A push rod moves a robot's forearm through this pin, which spans two aluminium ears with inner faces 51 mm and outer faces 64 mm either side of the middle plane. Both ears are bored 30 mm, the near one with a recess 36 mm wide and 2 mm deep; the rod's spherical bearing, 25 mm in bore and 20 mm wide, sits in the middle, and a sleeve of 25 mm bore and just under 30 mm outside reaches from it through the far ear, 1 mm past its face. The rod pulls and pushes with up to 13.2 kN, the bearing's inner ring must be clamped without squeezing the ears, and 1,200 are needed a year.

The load is in the middle of a wide span, so bending decides. With 114 mm between the ears' seats, 13.2 kN give about 340 Nm. On the 25 mm that the bearing allows, this is 222 MPa. It changes sign with every stroke, so I turn the pin from tempered 42CrMo4 and grind its seats.

The weak spot is the step to 29.5 mm, at the bearing's edge. There 310 Nm still give 202 MPa, and a sharp inner corner raises this about 2.4 times, to some 485 MPa; the ground steel bears about 450 MPa in the long run. So this corner has a radius of 0.5 mm, ground together with the journal. It stays clear of the bearing's 0.6 mm chamfer and lowers the peak to about 400 MPa.

The pin goes in from the near side and steps down along its length:

- **Head:** 35 mm wide and 3 mm thick, seated in the recess, so the pin cannot pull through.
- **Press seat:** 30.04 mm in the near ear, which fixes the pin in the aluminium.
- **Middle:** 29.5 mm, which passes the bore freely and ends in a shoulder against the bearing.
- **Journal:** 24.99 mm, for bearing and sleeve.

An M12 thread, 25 mm deep, takes the clamping screw. The pin ends flush with the far ear, 1 mm short of the sleeve, so the screw presses sleeve and bearing against the shoulder and leaves the ears alone.

The model, in build123d:

```python
"""Tail pin."""

import math
from collections import namedtuple
from build123d import *

X = Vector(1, 0, 0)
Z = Vector(0, 0, 1)
Round = namedtuple("Round", "start outside inside edge", defaults=((), 0.5))
Holes = namedtuple("Holes", "mouths way steps")
Key = namedtuple("Key", "width height length sunk")
Bearing = namedtuple("Bearing", "bore outside width grams kind inset", defaults=("deep groove ball bearing", 0))  # inset: of the outer ring's faces
PITCH = {2.5: 0.45, 3: 0.5, 4: 0.7, 5: 0.8, 6: 1, 8: 1.25, 10: 1.5, 12: 1.75, 14: 1.5, 16: 2}


def tapped(size, depth):
    return [("tap", size, depth), ("drill", round(size - PITCH[size] + 0.01, 1), depth + 2.5 * PITCH[size])]


SEALED = "deep groove ball bearing with two lip seals (2RS)"
BEARINGS = {
    "608": Bearing(8, 22, 7, 12), "6000": Bearing(10, 26, 8, 19), "6001": Bearing(12, 28, 8, 22), "6901": Bearing(12, 24, 6, 11),
    "6802": Bearing(15, 24, 5, 7), "6202": Bearing(15, 35, 11, 45), "6008": Bearing(40, 68, 15, 190, SEALED),
    "61807": Bearing(35, 47, 7, 29, SEALED), "61815": Bearing(75, 95, 10, 150, SEALED), "61816": Bearing(80, 100, 10, 155),
    "61818": Bearing(90, 115, 13, 280), "32004": Bearing(20, 42, 15, 98, "tapered roller bearing"),
    "7202": Bearing(15, 35, 11, 45, "angular contact ball bearing"), "71904": Bearing(20, 37, 9, 36, "angular contact ball bearing"),
    "GE12": Bearing(12, 22, 10, 17, "spherical plain bearing", 1.5), "GE25": Bearing(25, 42, 20, 120, "sealed PTFE-lined spherical plain bearing", 2),
}
KEYS = {2: Key(2, 2, 8, 1.2), 3: Key(3, 3, 8, 1.8), 4: Key(4, 4, 8, 2.5), 5: Key(5, 5, 10, 3), 6: Key(6, 6, 16, 3.5), 8: Key(8, 7, 18, 4)}  # DIN 6885 A
KEY_PRESS = 0.02
ROD_BEARING = BEARINGS["GE25"].width / 2
EAR_INNER = 51
EAR_OUTER = 64
TAIL_BORE = 30
TAIL_PIN = Round(-EAR_OUTER, [(24.99, ROD_BEARING), (29.5, EAR_INNER), (TAIL_BORE + 0.04, EAR_OUTER - 2), (35, EAR_OUTER + 1)])
TAIL_PIN_THREAD = Holes([(0, 0, TAIL_PIN.start)], Z, tapped(12, 25))
TAIL_PIN_CORNER = 0.5  # radius between journal and shoulder, within the bearing's 0.6 chamfer


def contours(shape, crest=None):
    """The outside and the inside of a turned shape as (radius, z), with lead-in chamfers; crest is the chamfer on the largest diameter, if it differs."""
    def chain(steps):
        points, z = [], shape.start
        for *diameters, end in steps:
            points += [(diameters[0] / 2, z), (diameters[-1] / 2, end)]
            z = end
        return [Vector(p) for k, p in enumerate(points) if p not in points[:k]]

    def chamfered(points, before, after, hand):
        out = []
        for a, b, c in zip([before] + points, points, points[1:] + [after]):
            come, go = b - a, c - b
            size = min(shape.edge if crest is None or b.X < max(p.X for p in outside) else crest, 0.45 * come.length, 0.45 * go.length)
            if b.X and size > 0.15 and hand * come.normalized().cross(go.normalized()).Z > 0.9:
                out += [b - come.normalized() * size, b + go.normalized() * size]
            else:
                out.append(b)
        return [(round(p.X, 4), round(p.Y, 4)) for p in out]

    outside, inside = chain(shape.outside), chain(shape.inside or [(0, shape.outside[-1][-1])])
    return chamfered(outside, inside[0], inside[-1], 1), chamfered(inside, outside[0], outside[-1], -1)


def section(shape, crest=None):
    """Half the section of a turned shape, to revolve about z."""
    outside, inside = contours(shape, crest)
    with BuildSketch(Plane.XZ) as sketch:
        Polygon(*outside, *reversed(inside), align=None)
    return sketch.sketch


def turned(shape, plane=Plane.XY, mode=Mode.ADD):
    revolve(plane.location * section(shape), Axis(plane.origin, plane.z_dir), mode=mode)


def lead_ins(holes):
    """The chamfered mouths of bored and reamed steps, as (diameter, depth of the mouth, size)."""
    found, above = [], (None, math.inf, 0)
    for step in holes.steps:
        if step[0] in ("bore", "ream") and above[1] - step[1] > 5.5 and step[1] >= 8:
            found.append((step[1], above[2], 0.5))
        above = step
    return found


def drill(*groups, chamfers=True):
    """Cuts groups of holes; a drilled one ends in the drill's point."""
    tools = []
    for holes in groups:
        points, top = [(0, -1)], -1
        mouths = {diameter: (depth, size) for diameter, depth, size in lead_ins(holes) if chamfers}
        for kind, diameter, depth in holes.steps:
            radius = diameter / 2
            if diameter in mouths:
                level, size = mouths[diameter]
                points += [(radius + size, top), (radius + size, level), (radius, level + size), (radius, depth)]
            elif kind == "countersink":
                points += [(radius, top), (radius, 0), (radius - depth, depth)]
            else:
                points += [(radius, top), (radius, depth)]
            top = depth + 0.3 * (diameter - holes.steps[-1][1]) * (kind == "drill")
        points.append((0, top + 0.3 * diameter * (kind == "drill")))
        points = [(round(r, 4), 0, round(z, 4)) for r, z in points]
        tool = Solid.revolve(Face(Wire.make_polygon(list(dict.fromkeys(points)))), 360, Axis.Z)
        tools += [Plane(mouth, z_dir=holes.way).location * tool for mouth in holes.mouths]
    add(tools, mode=Mode.SUBTRACT)


def key_seat(size, diameter, middle):
    """The pocket for a parallel key, on the +x side of a shaft."""
    key = KEYS[size]
    with BuildSketch(Plane((diameter / 2 - key.sunk, 0, middle), x_dir=Z, z_dir=X)) as sketch:
        SlotOverall(key.length, key.width - KEY_PRESS)
    extrude(sketch.sketch, key.sunk + 1, mode=Mode.SUBTRACT)


def shaft(shape, *holes, keys=()):
    """A turned piece with its holes and key seats."""
    with BuildPart() as part:
        turned(shape)
        if holes:
            drill(*holes)
        for key in keys:
            key_seat(*key)
    return part.part


def make_tail_pin():
    """The turned pin, with a radius in the corner that its bearing sits against."""
    journal, shoulder = TAIL_PIN.outside[0]
    with BuildPart() as part:
        add(shaft(TAIL_PIN, TAIL_PIN_THREAD))
        fillet(part.edges().sort_by_distance((0, journal / 2, shoulder))[0], TAIL_PIN_CORNER)
    return part.part


result = make_tail_pin()
```
